A sealed underwater box has a 4 mm aluminium end wall that must not yield under 6 bar of sea water, and this part stiffens it from inside. Taking the floor's top as datum, the wall stands free up to a brace at 115 mm, and the stiffener sits at 55 mm; in plan the wall's inner face is flat for 154 mm, then turns through 45° corners, each 22 mm deep, into side walls 197 mm apart. The nearest bulkhead is 103 mm from the end wall, the inside stays dry, and 20 are needed a year.

Without support, a strip of the wall 115 mm high sees 0.6 x 115²/(2 x 4²) = 248 MPa, more than the 240 MPa at which 6061-T6 yields. A rib at mid-height leaves spans of about 56 mm and 59 MPa.

The rib then carries a band some 60 mm high, or 36 N/mm. Over the 154 mm flat, with its ends held by the corners, that bends it with 71 N·m. A flat bar 4 mm thick and 26 mm deep takes this at 160 MPa on its own, and at about 75 MPa together with the wall that is welded to it.

I laser-cut it from sheet with an outer edge that follows the wall at 0.15 mm, round both corners and a few millimetres along the sides, so it rests on all of them. The inner edge is straight. It is welded in and heat treated with the box.

The part in CadQuery (millimetres):

```python
"""End rib. Halves the free span of an end wall against 6 bar of water. It is tacked on a gauge block that stands on the floor. Here z = 0 is its underside, 55 mm above the floor's top, and x and y count from the middle of the box."""

import cadquery as cq

BOX_L = 530
BOX_W = 205
BOX_CUT = 24
WALL_T = 4
BEND_R = 5
FIT_GAP = 0.15
BRACE_T = 4
END_RIB_W = 26

inset = WALL_T + FIT_GAP
x, y, cut = BOX_L / 2 - inset, BOX_W / 2 - inset, BOX_CUT - inset * (2 - 2 ** 0.5)
inner_x = BOX_L / 2 - WALL_T - END_RIB_W

rib = (
    cq.Workplane("XY")
    .polyline([(inner_x, -y), (x - cut, -y), (x, cut - y), (x, y - cut), (x - cut, y), (inner_x, y)])
    .close()
    .extrude(BRACE_T)
    .edges("|Z and (not <X)")
    .fillet(BEND_R + WALL_T - inset)
)

result = rib
```
